Design the plate that joins four wheels, a drive belt and the customer's tool on a small linear axis. Positions are from its centre, x along the travel.
- Tool: M5 threads at the centre and 10 mm from it each way along x and y. Nothing may stand above the tool face.
- Two fixed wheel axles at x ±15, y -15.84. Two eccentric spacers at x ±15, y +16.24, with a collar 7.12 mm across and 2.5 mm long and 0.8 mm of throw.
- Axles are M5 x 27 screws with heads 9 x 1.5 mm. Spacer, bearings and nut take 21 mm below the plate.
- Wheels are 15.2 mm across, and must not be what hits the end stops.
- A belt 5 mm wide and 1.3 mm thick arrives from each end at y 0 and pulls with up to 43 N. It must be held without loose clamps.
- The rail passes 1.5 mm below.
- Length along x: at most 60 mm. 300 a year.

Threads, counterbores and a reamed fit in one flat piece point to milling: 6061-T6 bar, two set-ups, then anodising. The plate is 50 mm square, so its edge stands beyond the wheels, which reach 23.4 mm, and meets the stops first.

At 6 mm thick with 2 mm counterbores, the heads lie 0.5 mm under the tool face, 4 mm of metal is clamped, and 2 mm of screw stands out of each nut. The eccentric holes are 7.14 mm, with 11.5 mm counterbores that give the head room at any throw.

With 1.5 mm below and nothing allowed above, there is no room for a clamp on either face, so the plate itself holds the belt. Each end goes over a 2.5 mm bridge, down a 10 x 2.5 mm slot and back under the bridge, where it clears the rail's face by 0.2 mm. It is then folded on itself, tooth into tooth, and bound with two cable ties. A notch 7 mm wide and 2 mm deep sinks the belt, and the bridge's R1 crown spares it a sharp bend. Bending in the bridge is (43 × 10 / 4) / (2.6 × 2.5² / 6) = 40 MPa.

CAD program (FreeCAD, mm):

```python
"""Gantry plate. The tool face is z = 0."""

import math
import FreeCAD as App
import Part
from FreeCAD import Vector

RAIL_W = 20
SLOT_MOUTH = 9.16  # across the 90 degree V, at the face
M5 = 5
LEAD_IN = 0.3
GANTRY_S = 50
GANTRY_T = 6
GANTRY_R = 5
GANTRY_EDGE = 0.4
TOOL_PITCH = 10
BELT_SLOT_L = 10
BELT_SLOT_W = 2.5
BRIDGE_W = 2.5  # between a belt slot and the plate's edge
NOTCH_W = 7  # across each bridge, for a GT2 belt of up to 6.35
NOTCH_DEPTH = 2  # the belt's back lies 0.7 under the tool face
BRIDGE_R = 1  # under the belt
SINK_D = 10
SINK_ECC_D = 11.5
SINK_DEPTH = 2
WHEEL_X = 15
WHEEL_D = 15.2
WHEEL_FLAT = 5.8
WHEEL_PRELOAD = 0.08  # the eccentrics take up the axles' play, and press each tyre into its V with the rest
WHEEL_Y = RAIL_W / 2 - (SLOT_MOUTH - WHEEL_FLAT) / 2 + WHEEL_D / 2 - WHEEL_PRELOAD  # both flanks lie on the V
SPACER_BORE = 5.1
ECC_THROW = 0.8
ECC_TURN = 30  # from mid-throw toward the rail; the axle's nut clamps it there
ECC_HOLE = 25.4 * 9 / 32  # reamed for the eccentric spacer's collar; the axle's head has a seat all round it at any throw
ECC_Y = WHEEL_Y + ECC_THROW * math.sin(math.radians(ECC_TURN))
TOOL_HOLES = [(0, 0), (TOOL_PITCH, 0), (0, TOOL_PITCH), (-TOOL_PITCH, 0), (0, -TOOL_PITCH)]
PLAIN_HOLES = [(-WHEEL_X, -WHEEL_Y), (WHEEL_X, -WHEEL_Y)]
ECC_HOLES = [(-WHEEL_X, ECC_Y), (WHEEL_X, ECC_Y)]
BELT_SLOT_X = GANTRY_S / 2 - BRIDGE_W - BELT_SLOT_W / 2


def belt_slot(x):
    r = BELT_SLOT_W / 2
    y = BELT_SLOT_L / 2 - r
    wire = Part.Wire([
        Part.LineSegment(Vector(x + r, -y, 0), Vector(x + r, y, 0)).toShape(),
        Part.Arc(Vector(x + r, y, 0), Vector(x, y + r, 0), Vector(x - r, y, 0)).toShape(),
        Part.LineSegment(Vector(x - r, y, 0), Vector(x - r, -y, 0)).toShape(),
        Part.Arc(Vector(x - r, -y, 0), Vector(x, -y - r, 0), Vector(x + r, -y, 0)).toShape(),
    ])
    return Part.Face(wire).extrude(Vector(0, 0, -GANTRY_T))


def notch(x):
    def at(px, pz):
        return Vector(px, -NOTCH_W / 2, pz)

    left = x - BRIDGE_W / 2
    right = x + BRIDGE_W / 2
    top = -NOTCH_DEPTH
    low = top - BRIDGE_R
    side = BELT_SLOT_W / 2
    k = BRIDGE_R * (1 - math.sqrt(0.5))
    outline = Part.makePolygon([
        at(right, low), at(right + side, low), at(right + side, -low),
        at(left - side, -low), at(left - side, low), at(left, low),
    ])
    wire = Part.Wire([
        Part.Arc(at(left, low), at(left + k, top - k), at(left + BRIDGE_R, top)).toShape(),
        Part.LineSegment(at(left + BRIDGE_R, top), at(right - BRIDGE_R, top)).toShape(),
        Part.Arc(at(right - BRIDGE_R, top), at(right - k, top - k), at(right, low)).toShape(),
    ] + outline.Edges)
    return Part.Face(wire).extrude(Vector(0, NOTCH_W, 0))


def drill(shape, x, y, diameter, depth):
    return shape.cut(Part.makeCylinder(diameter / 2, depth, Vector(x, y, -depth)))


plate = Part.makeBox(GANTRY_S, GANTRY_S, GANTRY_T, Vector(-GANTRY_S / 2, -GANTRY_S / 2, -GANTRY_T))
corners = [e for e in plate.Edges if abs(e.CenterOfMass.z + GANTRY_T / 2) < 1e-6]
plate = plate.makeFillet(GANTRY_R, corners)
rims = [e for e in plate.Edges if abs(e.CenterOfMass.z + GANTRY_T / 2) > 1]
plate = plate.makeChamfer(GANTRY_EDGE, rims)

for x in (-BELT_SLOT_X, BELT_SLOT_X):
    plate = plate.cut(belt_slot(x))
bottom = min(plate.Faces, key=lambda f: f.CenterOfMass.z)
slots = [w for w in bottom.Wires if not w.isSame(bottom.OuterWire)]
plate = plate.makeChamfer(GANTRY_EDGE, [e for slot in slots for e in slot.Edges])

# the notches leave each bridge a round crown
bridges = [way * (GANTRY_S - BRIDGE_W) / 2 for way in (-1, 1)]
for x in bridges:
    plate = plate.cut(notch(x))

for x, y in TOOL_HOLES:
    plate = drill(plate, x, y, M5, GANTRY_T)
for x, y in PLAIN_HOLES:
    plate = drill(plate, x, y, SINK_D, SINK_DEPTH)
    plate = drill(plate, x, y, SPACER_BORE, GANTRY_T)
for x, y in ECC_HOLES:
    plate = drill(plate, x, y, SINK_ECC_D, SINK_DEPTH)
    plate = drill(plate, x, y, ECC_HOLE, GANTRY_T)
seats = [
    e for e in plate.Edges
    if isinstance(e.Curve, Part.Circle)
    and abs(e.Curve.Radius - ECC_HOLE / 2) < 1e-6
    and abs(e.CenterOfMass.z + GANTRY_T) < 1e-6
]
plate = plate.makeChamfer(LEAD_IN, seats)

result = plate
Part.show(result)
```
